A folding toy quadcopter needs 100,000 of these a year. The arm holds a motor and swings 100° aft on an upright pin. Datum: rotor axis at the floor; x outboard, y forward, z up, mm.

- Pin at (−13.5, −4.6): a screw hanging from the canopy's wing (underside z 14.85, reaching 2.7 outboard and aft of the pin), with a 1.5 shoulder to z 10.65 and a 2.5 head below. Spring on the head: 2.4 across, 4 N at 2.8 long.
- Ridge under the wing, 0.6 high, crest 0.4, flanks 35°, pointing outboard and 22.8° forward. It holds the arm open and folded.
- Open stop: a canopy face 1.28 ahead of the pin, parallel to the ridge, out to 4.6, above the wing's underside. Folded stop: the flank, 3 inboard of the pin.
- Body floor z 10.8, with a 4.2 well round the pin to 9.55.
- Motor 6 x 15, z 10 to 25; two leads pass behind the pin.
- Cup joint z 12.6, where the cup has a 7.4 bore for the arm's rib ends and a 2.8 wide channel for its tongues; 1.2 screw at (−5.4, −2.3).
- Landing: 2.5 N upward at the rotor.
- It takes an anticlockwise propeller, which the customer must recognise.

Pin, motor and cup screw are all upright, so the whole arm can be moulded along one direction without slides. PP suits the knocks.

The arm's middle runs 1 mm behind the pin, which gives the leads their way past. Near the body the neck stays below z 14.7 to pass under the wing. Outside the wing it rises to z 17.9, and its front side there meets the canopy's stop.

The knuckle is 4.4 mm across and steps down to a 3.95 mm spigot that enters the well. Both keep 0.55 mm below them, so the arm can drop 0.45 mm off the ridge. Landing tilts the knuckle with 2.5 N × 14.3 mm = 36 N·mm. It bears on the shoulder above and on the head below, about 3.7 mm apart, with some 10 N at each.

Four ribs with crush beads grip the motor under a top ring, and three open slots cool it. A raised dot, 0.8 mm across, marks the anticlockwise corner.

CAD program (FreeCAD, mm):

```python
"""Front right arm. The origin and z are the brief's, but the finished part has x running from the rotor toward the body,
with the pin at (14.2, -1.0). Turn it 202.8 degrees anticlockwise about z, seen from above, to bring it to the brief's datum."""

import math
import FreeCAD as App
import Part
from FreeCAD import Vector

WALL, ARM_WALL = 0.8, 0.9  # the frame is PP, which fills thinner walls than ABS
DRAFT = 1.0
LEAD_IN = 0.3
FINE_DRAFT = 0.6  # ribs, bores and the faces of the hinges
PILOT_D = 0.95
BOSS_D = 2.7
PILOT_DEPTH = 4.3
ROTOR_PITCH, REAR_ROTOR_Y = 55, -29.5
ROTOR_X, FRONT_ROTOR_Y = ROTOR_PITCH / 2, REAR_ROTOR_Y + ROTOR_PITCH  # a square
HINGE_Z = 19.5
PIVOT_X, PIVOT_Y, PIVOT_Z, FRONT_FOLD = 14, 20.9, 14.7, 100  # the front arms swing back against the flanks on upright pins
FRONT_DROP = 5.6
BELLY_Z = 10.0
FLOOR_Z = BELLY_Z + WALL
PIN_D = 1.5
PIN_L = 4.7
PIN_HEAD_D = 2.5
PIN_BORE, HEAD_BORE = PIN_D + 0.05, PIN_HEAD_D + 0.05  # the knuckle runs on the shoulder at one end and on the head at the other
PIN_SEAT = 0.5  # the shoulder is screwed home on the floor of this seat
SPRING_L = 2.8
KNUCKLE_R = 2.2
CAM_LIFT, CAM_GAP, CAM_CREST, CAM_SLOPE, CAM_PLAY = 0.45, 0.15, 0.4, 35, 0.15  # about 17 N mm to leave a groove; the flanks are flat enough for a cranked arm that is pushed at its pod
END_PLAY = CAM_LIFT + 0.1  # behind the knuckle
PIN_HEAD_AT = CAM_GAP + PIN_SEAT - PIN_L  # from the knuckle's grooved face
TRUNNION_D = 3.95
ARM_W, ARM_UNDER, ARM_SEAM = 4.6, 3.8, 1.3  # underside and seam, below the rear pins
ARM_SHOULDER, ARM_CREST, ARM_RISE_RUN = 2.7, 4.0, 5.5  # top at the root and at the pod, above the rear pins
SHOULDER_X, HEEL_X = 2.5, 3.1
PIVOT_OFFSET = 1.0  # a front pin stands ahead of its arm's middle, and the leads pass behind it
NECK_CHANNEL_W, NECK_ROOF, NECK_END = 1.6, 0.4, 9  # thick walls from the knuckle round the elbow, to that far from the pod
CLOCK_L, CLOCK_H = 1.7, 0.8
KNEE_AT = 5.9
KNEE_R = 3.3
KNEE_H = 5.7
MARK_D, MARK_H = 0.8, 0.2  # a raised dot on the anticlockwise propellers and on the arms that take them, in place of letters
SLEEVE_TOP, SLEEVE_EDGE, SLEEVE_FOOT_R = (4.4, 26), 0.5, 4.65
COLLAR, COLLAR_CROWN = [(4.62, 12.6), (5.2, 15.5), (4.75, 18.2)], (5.06, 16.9)
POD_BORE_R, POD_BORE_TOP_R, SHAFT_HOLE_D = 3.7, 3.5, 4.0
SLOT_ANGLES, SLOT_W, SLOT_Z, SLOT_R = (45, 225, 315), 3.0, 20.5, 3.05
FRONT_RIBS, RIB_W, PILOT_L = (0, 95, 186, 270), 1.0, 1.6
MOTOR_GRIP, BEAD_L = 0.2, 3  # crush beads, tight on the diameter
FLUTE_R = 1.3
MOTOR_D = 6
MOTOR_L = 15
MOTOR_Z = 10

ORIGIN, UP = Vector(0, 0, 0), Vector(0, 0, 1)

# The arm in its own frame: the pod's axis is the origin, and the pin lies toward -x. It is drawn right-handed.
to_pin = Vector(PIVOT_X - ROTOR_X, FRONT_ROTOR_Y - PIVOT_Y, 0)
turn = -math.degrees(math.atan(to_pin.y / -to_pin.x) + math.asin(PIVOT_OFFSET / to_pin.Length))
pin = Vector(-math.sqrt(to_pin.Length ** 2 - PIVOT_OFFSET ** 2), -PIVOT_OFFSET, 0)
knee_at = Vector(-KNEE_AT, 0, 0)
level = HINGE_Z - FRONT_DROP
seam, under = level - ARM_SEAM, level - ARM_UNDER
top, stop = SLEEVE_TOP[1], MOTOR_Z + MOTOR_L


def oblong(x0, x1, y0, y1):
    return [(x0, y0), (x1, y0), (x1, y1), (x0, y1)]


def inset(points, by):
    """An anticlockwise outline moved inward, with mitred corners."""
    moved = []
    for a, b, c in zip(points[-1:] + points[:-1], points, points[1:] + points[:1]):
        m, n = [Vector(p[1] - q[1], q[0] - p[0], 0).normalize() for p, q in ((a, b), (b, c))]
        v = Vector(b[0], b[1], 0) + (m + n) * (by / (1 + m.dot(n)))
        moved.append((v.x, v.y))
    return moved


def closed(points):
    return Part.makePolygon(points + points[:1])


def prism(points, z0, z1, draft=DRAFT):
    """The outline at z0, drawn to z1 and narrowing by the draft."""
    end = inset(points, abs(z1 - z0) * math.tan(math.radians(draft)))
    wires = [closed([Vector(x, y, z) for x, y in outline]) for z, outline in ((z0, points), (z1, end))]
    return Part.makeLoft(wires, True, True)


def turned(points, start=0):
    """A solid of revolution about z, from its (radius, height) outline."""
    face = Part.Face(closed([Vector(r, 0, z) for r, z in points]))
    return face.revolve(ORIGIN, UP, 360).rotated(ORIGIN, UP, start)


def post(at, d, z0, z1, draft=FINE_DRAFT):
    """A round boss or core pin of diameter d at z0, narrowing toward z1."""
    end = d / 2 - abs(z1 - z0) * math.tan(math.radians(draft))
    return turned([(0, z0), (d / 2, z0), (end, z1), (0, z1)]).translated(at)


def pilot(at, z):
    """The cored hole for a self-tapping screw that comes from below."""
    r = PILOT_D / 2
    return turned([(0, z), (r + 0.2, z), (r + 0.02, z + LEAD_IN), (r - 0.025, z + PILOT_DEPTH), (0, z + PILOT_DEPTH)]).translated(at)


def profile_xz(points, y0, y1):
    return Part.Face(closed([Vector(x, y0, z) for x, z in points])).extrude(Vector(0, y1 - y0, 0))


def profile_yz(points, x0, x1):
    return Part.Face(closed([Vector(x0, y, z) for y, z in points])).extrude(Vector(x1 - x0, 0, 0))


def cam_section(floor, left=0.0, right=0.0):
    """The ridge's section from inside the canopy down to floor, widened on either side."""
    top = CAM_GAP + 0.1
    low, high = [CAM_CREST / 2 + (z + CAM_LIFT) / math.tan(math.radians(CAM_SLOPE)) for z in (floor, top)]
    return [(-low - left, floor), (low + right, floor), (high + right, top), (-high - left, top)]


def cam_grooves(fold):
    """A groove for the open arm and one for the folded arm. The ridge bears on one flank only, and so keeps the arm pressed on its stop."""
    opened, folded = [profile_yz(cam_section(-CAM_LIFT - 0.1, *play), 0, KNUCKLE_R + CAM_PLAY) for play in ((0, CAM_PLAY), (CAM_PLAY, 0))]
    return [groove.rotated(ORIGIN, UP, angle + half) for groove, angle in ((opened, 0), (folded, -fold)) for half in (0, 180)]


def knuckle_bore():
    """The pocket for the screw's head and the spring, and the bearing on its shoulder."""
    pocket, bore, floor = HEAD_BORE / 2, PIN_BORE / 2, PIN_HEAD_AT + SPRING_L
    return turned([(0, -ARM_W), (pocket + 0.1, -ARM_W), (pocket, 0.1 - ARM_W), (pocket, floor), (bore + 0.1, floor), (bore, floor + 0.15), (bore, CAM_GAP), (0, CAM_GAP)])


def knee(wall=0.0):
    """The dome between arm and pod that holds the cup's screw."""
    r, h = KNEE_R - wall, KNEE_H - wall
    foot, spring, crown = Vector(r, 0, seam), Vector(r - 0.1, 0, seam + h - r + 0.5), Vector(0.6, 0, seam + h)
    # The arc is tangent to the side
    side, chord = (spring - foot).normalize(), crown - spring
    inward = Vector(-side.z, 0, side.x)
    radius = chord.dot(chord) / (2 * inward.dot(chord))
    centre = spring + inward * radius
    middle = centre + ((spring + crown) * 0.5 - centre).normalize() * radius
    edges = [Part.LineSegment(foot, spring).toShape(), Part.Arc(spring, middle, crown).toShape()]
    edges += Part.makePolygon([crown, Vector(0, 0, seam + h), Vector(0, 0, seam), foot]).Edges
    return Part.Face(Part.Wire(edges)).revolve(ORIGIN, UP, 360).translated(knee_at)


def round_pod(shape, angles):
    """Copies of a feature, at angles that are square to the aircraft."""
    return [shape.rotated(ORIGIN, UP, angle - turn) for angle in angles]


def sleeve_slots():
    """Cooling slots, open upward, which show the motor can."""
    half, end, depth = SLOT_W / 2, top + 0.5, 3
    slot = profile_yz([(-half + 0.15, SLOT_Z), (half - 0.15, SLOT_Z), (half + 0.15, end), (-half - 0.15, end)], SLOT_R, SLOT_R + depth)
    corners = [e for e in slot.Edges if abs(e.CenterOfMass.z - SLOT_Z) < 0.01 and abs(e.Length - depth) < 0.01]
    return round_pod(slot.makeFillet(0.9, corners), SLOT_ANGLES)


def collar():
    """The collar, with its upper half rounded."""
    foot, waist, crown, rim = [Vector(r, 0, z) for r, z in (COLLAR[0], COLLAR[1], COLLAR_CROWN, COLLAR[2])]
    edges = [Part.Arc(waist, crown, rim).toShape()]
    edges += Part.makePolygon([rim, Vector(0, 0, rim.z), Vector(0, 0, seam), foot, waist]).Edges
    # The revolution starts inside the arm, which keeps the visible faces whole
    return Part.Face(Part.Wire(edges)).revolve(ORIGIN, UP, 360).rotated(ORIGIN, UP, 180)


def sleeve():
    """The motor's sleeve above the collar. Its revolution starts in a slot."""
    foot = COLLAR[2][1]
    body = turned([(0, foot), (SLEEVE_FOOT_R, foot), SLEEVE_TOP, (0, top)], SLOT_ANGLES[1] - turn)
    rim = [e for e in body.Edges if isinstance(e.Curve, Part.Circle) and abs(e.CenterOfMass.z - top) < 0.01]
    return body.makeFillet(SLEEVE_EDGE, rim)


def collar_notches():
    r, z = COLLAR[1]
    return round_pod(post(Vector(r + FLUTE_R - 0.42, 0, 0), 2 * FLUTE_R, z + 0.05, COLLAR[2][1], -DRAFT), (0, 270))


def arm_room():
    """The cable channel: narrow and low in the neck, which carries the crank's twist, and wide toward the pod."""
    x, z, half, neck = pin.x, level, ARM_W / 2 - ARM_WALL, NECK_CHANNEL_W / 2
    channel = prism(oblong(x + HEEL_X + ARM_WALL, 0, -neck, neck), under - 0.1, z + ARM_CREST, FINE_DRAFT)
    channel = channel.fuse(prism(oblong(-NECK_END, 0, -half, half), seam - 0.1, z + ARM_CREST, FINE_DRAFT))
    return channel.common(profile_xz([(x + SHOULDER_X + ARM_WALL, under - 1), (5, under - 1), (5, z + ARM_CREST - ARM_WALL),
                                      (x + SHOULDER_X + ARM_RISE_RUN, z + ARM_CREST - ARM_WALL), (x + SHOULDER_X + ARM_WALL, z + NECK_ROOF)], -5, 20))


def front_limb():
    """A straight limb, and a low neck that reaches under the wing to the knuckle"""
    x, y, z, shoulder = pin.x, pin.y, level, pin.x + HEEL_X
    limb = prism([(x, -ARM_W / 2), (0, -ARM_W / 2), (0, ARM_W / 2), (shoulder, ARM_W / 2), (x, y + KNUCKLE_R - 0.3)], seam, z + ARM_CREST + 1)
    limb = limb.common(profile_xz([(x, seam), (0, seam), (0, z + ARM_CREST), (x + SHOULDER_X + ARM_RISE_RUN, z + ARM_CREST),
                                   (shoulder + 0.05, z + ARM_SHOULDER), (shoulder, PIVOT_Z), (x, PIVOT_Z)], -5, 5))
    knuckle = [post(pin, 2 * KNUCKLE_R, seam, end) for end in (PIVOT_Z, FLOOR_Z + END_PLAY)]
    return limb.multiFuse(knuckle + [post(pin, TRUNNION_D, FLOOR_Z + END_PLAY, PIVOT_Z - ARM_W)])


def motor_rib():
    """It guides the motor, a bead on it grips the can, and its end is a pilot for the cup"""
    guide, grip = MOTOR_D / 2 + 0.01, (MOTOR_D - MOTOR_GRIP) / 2
    rib = profile_xz([(guide + 0.1, seam - PILOT_L), (POD_BORE_R - 0.15, seam - PILOT_L), (POD_BORE_R - 0.08, seam), (POD_BORE_R + 0.1, seam),
                      (POD_BORE_R + 0.1, stop + 0.2), (guide, stop + 0.2), (guide + 0.02, seam - PILOT_L + 0.6)], -RIB_W, RIB_W)
    rib = rib.common(prism(oblong(0, 5, -RIB_W / 2 - 0.1, RIB_W / 2 + 0.1), stop + 0.3, seam - PILOT_L - 0.1, FINE_DRAFT))
    sections = [closed([Vector(crest, 0, z), Vector(crest + 0.3, -0.3, z), Vector(crest + 0.3, 0.3, z)])
                for z, crest in ((stop + 0.2, grip), (stop - BEAD_L, grip), (stop - BEAD_L - 1, guide + 0.03))]
    return rib.fuse(Part.makeLoft(sections, True, True))


arm = front_limb().multiFuse([collar(), sleeve()])
arm = arm.cut(collar_notches())
arm = arm.fuse(knee()).removeSplitter()
arm = arm.cut([arm_room(), knee(ARM_WALL)])
# The bore's revolution starts behind a rib
arm = arm.cut(turned([(0, seam), (POD_BORE_R, seam), (POD_BORE_TOP_R, stop), (SHAFT_HOLE_D / 2, stop), (SHAFT_HOLE_D / 2, top), (0, top)], FRONT_RIBS[0] - turn))
arm = arm.multiFuse(round_pod(motor_rib(), FRONT_RIBS))
arm = arm.cut(sleeve_slots())
arm = arm.fuse(post(knee_at, BOSS_D - 0.1, seam + KNEE_H - 0.6, seam))
arm = arm.cut(pilot(knee_at, seam))
for cutter in (knuckle_bore(), *cam_grooves(FRONT_FOLD)):
    arm = arm.cut(cutter.translated(pin + Vector(0, 0, PIVOT_Z)))
# Two tongues clock the cup
x, inner, outer = pin.x + HEEL_X + 0.3, NECK_CHANNEL_W / 2, ARM_W / 2 - ARM_WALL - 0.05
tongues = [prism(oblong(x, x + CLOCK_L, *sorted((s * inner, s * outer))), seam, seam - CLOCK_H, 2) for s in (1, -1)]
mark = post(knee_at, MARK_D, seam + KNEE_H, seam + KNEE_H + MARK_H, 20)
arm = arm.multiFuse(tongues + [mark]).removeSplitter()

result = arm.mirror(ORIGIN, Vector(1, 0, 0))
Part.show(result)
```
